Slapped with up to 200 N anywhere on its top, this emergency button of an outdoor mowing robot must open two switches in series. It swings on a hinge line 4 mm above the cover's floor, where slotted ribs with 4.3 mm seats leave 4.6 mm between them at 56 mm either side of the middle. Measured from that line, the switches stand 64 mm behind and 40 mm to each side; their plungers end 6.8 mm above it and have a 4 mm stroke. A return spring of 15 mm outside diameter, 17 mm long as fitted, stands on the floor 58 mm behind, round a sleeve with a 9.4 mm bore that ends 10 mm below the line. A control panel, 4.5 mm above the line, covers the first 28 mm behind the hinge in the middle and 44 mm in line with those ribs, and ribs of its own close their seats from above; beyond it the opening is up to 134 mm wide. We need 15,000 a year.

Everything the hand can reach lies behind the hinge, from 30 mm to 82 mm, so a press on any spot turns the button down. Two arms, 4 mm thick, reach forward under the panel to 4 mm pins. They are too limber to keep the button level when one end is hit: 5 mm high and free for 46 mm, each gives 1 mm for 3 × 2200 × 42 / 46³ = 2.8 N. The end that is hit sinks first and opens its switch, which alone breaks the circuit; a light press there may leave the far one closed. That misses the need, which is to open both. The arms must be of stainless steel, moulded into the button: in the same section they are 200,000 / 2200 = 91 times as stiff, give 1 mm only for some 250 N, and so keep it level.

It is moulded in ASA for sun and rain, as a 2.5 mm shell about 130 mm wide and 52 mm long. The parting line runs through rim, arms and pins, so no slide is needed.

The rear rim lands on the floor after 4 mm, or 2.8°. The switches have then moved 64 × sin 2.8° = 3.1 mm, less 0.3 mm of clearance, well inside their stroke. The floor takes the slap, since the arms bend until their roots, 3 mm above it, land as well. On the very front edge a slap tips the button forward over those roots until the rim lands there too: the plungers are then only 1.6 mm in, so the switches must open within 1.5 mm. The arms bend by 6 mm, a strain of 3 × 2.5 × 6 / 46² = 2.1%, and ASA yields at about 3%.

Crossed ribs press the plungers and seat the spring. A 7.4 mm post passes the sleeve with at least 0.7 mm to spare all round for its tilt, and a screw and washer in its end stop the button at the top.

CAD program (build123d, mm):

```python
"""Stop button. x is forward, y left and z up; the hinge line lies at x = -32, z = 186, and the cover's floor at z = 182."""

import functools
import math
from build123d import *

AXLE_Z = 115
TROUGH_Z = 182
DOME_EDGE = 85
STOP = [(-58, 0, 95), (-76, 62, 28), (-111, 66, 8), (-116, 0, 600)]
STOP_ROOF = [(-125, 206, 197), (-90, 212, 202), (-50, 215, 205)]
STOP_TRAVEL, STOP_WALL, STOP_SLOPE, STOP_BAND, STOP_BACK = 4, 2.5, 9, 5, 24  # above a band at its rim, its back leans further
STOP_Z = TROUGH_Z + STOP_TRAVEL
PANEL_SEAL = 0.8
PILOT = {2.2: 1.7, 2.9: 2.3, 3.9: 3.1, 4.8: 3.8}  # cored holes for thread-forming screws
STOP_X = -90
STOP_POST_D = 7.4
STOP_SLEEVE = (176, 188)
STOP_SEAT_Z = 199
STOP_HINGE_X, STOP_ARM_Y, STOP_ARM_T, STOP_PIN = -32, 56, 4, (4, 12)  # the button swings on two arms that reach under the control panel
STOP_SWITCHES = [(-96, 40), (-96, -40)]  # in series, one under each end


def tan(degrees):
    return math.tan(math.radians(degrees))


def both(half):
    """A plan from its left half."""
    return [*half, *((x, -y, *rest) for x, y, *rest in reversed(half) if y)]


def outline(corners, z=0.0, inset=0.0, least=1):
    """A plan as lines and arcs at height z, moved in by inset; a round corner keeps the least radius."""
    ends = []
    for a, b, c in zip([corners[-1], *corners], corners, [*corners[1:], corners[0]]):
        at = Vector(b[0], b[1], z)
        u, v = (at - Vector(a[0], a[1], z)).normalized(), (Vector(c[0], c[1], z) - at).normalized()
        turn = math.atan2(u.cross(v).Z, u.dot(v))
        inward = Vector(-u.Y - v.Y, u.X + v.X).normalized()
        at += inward * (inset / math.cos(turn / 2))
        r = max(b[2] - math.copysign(1, turn) * inset, least) if b[2] else 0
        reach, rise = r * abs(math.tan(turn / 2)), math.copysign(r / math.cos(turn / 2) - r, turn)
        ends.append((at - u * reach, at + inward * rise, at + v * reach))
    edges = []
    for (start, middle, end), following in zip(ends, [*ends[1:], ends[0]]):
        if (end - start).length > 1e-6:
            edges.append(Edge.make_three_point_arc(start, middle, end))
        edges.append(Edge.make_line(end, following[0]))
    return Wire(edges)


def post(x, y, z0, z1, d, draft=0.0):
    """A round boss or core pin, d across at z0; it narrows toward z1 by the draft."""
    plane, h = Plane((x, y, z0), x_dir=(1, 0, 0), z_dir=(0, 0, z1 - z0)), abs(z1 - z0)
    return Solid.make_cone(d / 2, d / 2 - h * tan(draft), h, plane) if draft else Solid.make_cylinder(d / 2, h, plane)


def rod(start, way, d, length):
    return Solid.make_cylinder(d / 2, length, Plane(start, z_dir=way))


def rib(a, b, z0, z1, t=2.6):
    """A rib from a to b, t thick at its root z0."""
    along, up = Vector(b[0] - a[0], b[1] - a[1]), Vector(0, 0, z1 - z0)
    across, lean = along.cross(up).normalized(), up.length * tan(0.6)
    plane = Plane(Vector(a[0], a[1], z0) - across * (t / 2), x_dir=along, z_dir=across)
    return Solid.make_wedge(along.length, up.length, t, lean, lean, along.length - lean, t - lean, plane)


def crown(rows, wall=0.0, wide=115):
    """The arched top of the button."""
    sections = []
    for x, top, edge in rows:
        low = top - (top - edge) * (wide / DOME_EDGE) ** 2 - wall * 1.05
        with BuildLine(Plane.YZ.offset(x)) as section:
            ThreePointArc((wide, low), (0, top - wall), (-wide, low))
            Polyline((-wide, low), (-wide, AXLE_Z), (wide, AXLE_Z), (wide, low))
        sections.append(section.wire())
    return Solid.make_loft(sections)


@functools.cache
def stop_body(wall=0.0):
    sections = []
    for up in (-1 if wall else 0, STOP_BAND, STOP_ROOF[-1][1] - STOP_Z):
        lean = max(up - STOP_BAND, 0) * (tan(STOP_BACK) - tan(STOP_SLOPE))
        plan = [*STOP[:2], *((x + lean, y, r) for x, y, r in STOP[2:])]
        sections.append(outline(both(plan), STOP_Z + up, wall / math.cos(math.radians(STOP_SLOPE)) + up * tan(STOP_SLOPE)))
    with BuildPart() as body:
        add(Solid.make_loft(sections, ruled=True))
        add(crown(STOP_ROOF, wall), mode=Mode.INTERSECT)
        fillet(body.faces().sort_by(Axis.Z)[-1].edges(), 4 - wall)
    return body.part


def height(shape, x, y):
    """The top of a shape over a point."""
    return max(p.Z for p, _ in shape.find_intersection_points(Axis((x, y, 0), (0, 0, 1))))


PLUNGER_Z, PLUNGER_GAP = TROUGH_Z + PANEL_SEAL + 10, 0.3

with BuildPart() as button:
    add(stop_body())
    add(stop_body(STOP_WALL), mode=Mode.SUBTRACT)
    with BuildPart():  # the spring's seat, the crosses that press the switches, and ribs behind the arms
        for x, y, z in ((STOP_X, 0, STOP_SEAT_Z), *((*at, PLUNGER_Z + PLUNGER_GAP) for at in STOP_SWITCHES)):
            add([rib((x - 30, y), (x + 40, y), 215, z, 2), rib((x, y - 9), (x, y + 9), 215, z, 2)])
        add([rib((STOP_X - 30, y), (STOP_X + 30, y), 215, STOP_Z + 1, 2) for y in (STOP_ARM_Y, -STOP_ARM_Y)])
        add(stop_body(STOP_WALL / 2), mode=Mode.INTERSECT)
    for y in (STOP_ARM_Y, -STOP_ARM_Y):
        add([rib((STOP_X + 8, y), (STOP_HINGE_X, y), STOP_Z, STOP_Z + high, STOP_ARM_T) for high in (4, -1)])
        add(rod((STOP_HINGE_X, y - STOP_PIN[1] / 2, STOP_Z), (0, 1, 0), *STOP_PIN))
    top = height(stop_body(), STOP_X, 0)
    add(post(STOP_X, 0, STOP_SLEEVE[0], top - 1.4, STOP_POST_D, -0.5))
    add(post(STOP_X, 0, STOP_SLEEVE[0], top - STOP_WALL - 1, PILOT[3.9], 0.5), mode=Mode.SUBTRACT)

result = button.part
```
